Halfway along each side of an underwater vehicle, the deck and the upper frame need a tie, which also holds a side panel.

Measure from the deck beam's top face, at the point where the part's centreline meets it. The upper beam's underside is 790 mm above. To follow the panel's edge, the centreline leans aft by 12.5° from upright. Both beams are 80 mm wide, with their outer faces in one plane, and the panel lies against that plane. Its M8 screws enter on the centreline at heights of 153 and 593 mm. A snatched lift can load the part with 15 kN along its length. It's under water to 3,000 m. We build 20 vehicles a year with one on each side, and would like a single part number.

An 80 mm square tube lines up with both beams, so its outer face gives the panel a flat seat without packing. I cut 6061-T6 box tube to 809 mm on the axis, with both ends bevelled 12.5° to sit flat for welding.

Strength hardly matters: 15 kN over some 2,100 mm² at a flood hole is 7 MPa. The screws set the 8 mm wall instead. It gives an M8 one diameter of thread, more than six turns, with no insert.

Each screw hole is tapped straight through both side walls, at 157 and 607 mm along the tube. Whichever side the post stands on, one threaded wall faces out, so there's no left and right hand. An 11 mm hole near each end, in the fore and aft faces, floods the tube and keeps the pressure equal.

CAD program (FreeCAD, mm):

```python
"""Middle post, lying along x from its foot, with its fore face toward +z.

Heights in the constants count from the vehicle's underside, 95 mm below the deck beam's top face (FLOOR).
"""

import math
import FreeCAD as App
import Part
from FreeCAD import Vector

BEAM, FLAT_BEAM, TUBE_WALL, TUBE_R = 80, 50, 8, 4
FLOOD_HOLE = 11
DECK_Z = 45  # middle of the cross beams
DECK_TOP = DECK_Z + BEAM / 2
DECK_PLATE_T = 10
FLOOR = DECK_TOP + DECK_PLATE_T
UPPER_Z = 910  # middle of the upper frame
UPPER_UNDER = UPPER_Z - FLAT_BEAM / 2
AFT_RAKE = 12.5
SCREW_Z = (248, 688)  # heights of the panel screws
UP = Vector(0, 0, 1)
STBD = Vector(0, 1, 0)


def cos(degrees):
    return math.cos(math.radians(degrees))


def tan(degrees):
    return math.tan(math.radians(degrees))


def holes(points, way, d, depth):
    return [Part.makeCylinder(d / 2, depth, p, way) for p in points]


def along_post(z):
    return (z - FLOOR) / cos(AFT_RAKE)


def flood_holes(length):
    return (70, length - 70)


def box_tube(length, rake):
    """A free-flooding box tube along x from 0, with a flood hole near each end."""
    outer = Part.makeBox(length + 2 * BEAM, BEAM, BEAM, Vector(-BEAM, -BEAM / 2, -BEAM / 2))
    outer = outer.makeFillet(TUBE_R, [e for e in outer.Edges if e.BoundBox.XLength > length])
    bore = BEAM - 2 * TUBE_WALL
    inner = Part.makeBox(length + 2 * BEAM, bore, bore, Vector(-BEAM, -bore / 2, -bore / 2))

    # both ends are bevelled to the rake
    lean = BEAM * tan(rake)
    side = Part.makePolygon([
        Vector(lean, -BEAM, -BEAM),
        Vector(length + lean, -BEAM, -BEAM),
        Vector(length - lean, -BEAM, BEAM),
        Vector(-lean, -BEAM, BEAM),
        Vector(lean, -BEAM, -BEAM),
    ])
    between_ends = Part.Face(side).extrude(Vector(0, 2 * BEAM, 0))

    tube = outer.cut(inner).common(between_ends)
    return tube.cut(holes([Vector(x, 0, -BEAM / 2) for x in flood_holes(length)], UP, FLOOD_HOLE, BEAM))


def wall_threads(places, width, d=8, z=0):
    """Tapped through both side walls, so that one piece serves either side."""
    return holes([Vector(x, -width / 2, z) for x in places], STBD, d, width)


tube = box_tube(along_post(UPPER_UNDER), AFT_RAKE)
tube = tube.cut(wall_threads([along_post(z) for z in SCREW_Z], BEAM))

result = tube
Part.show(result)
```
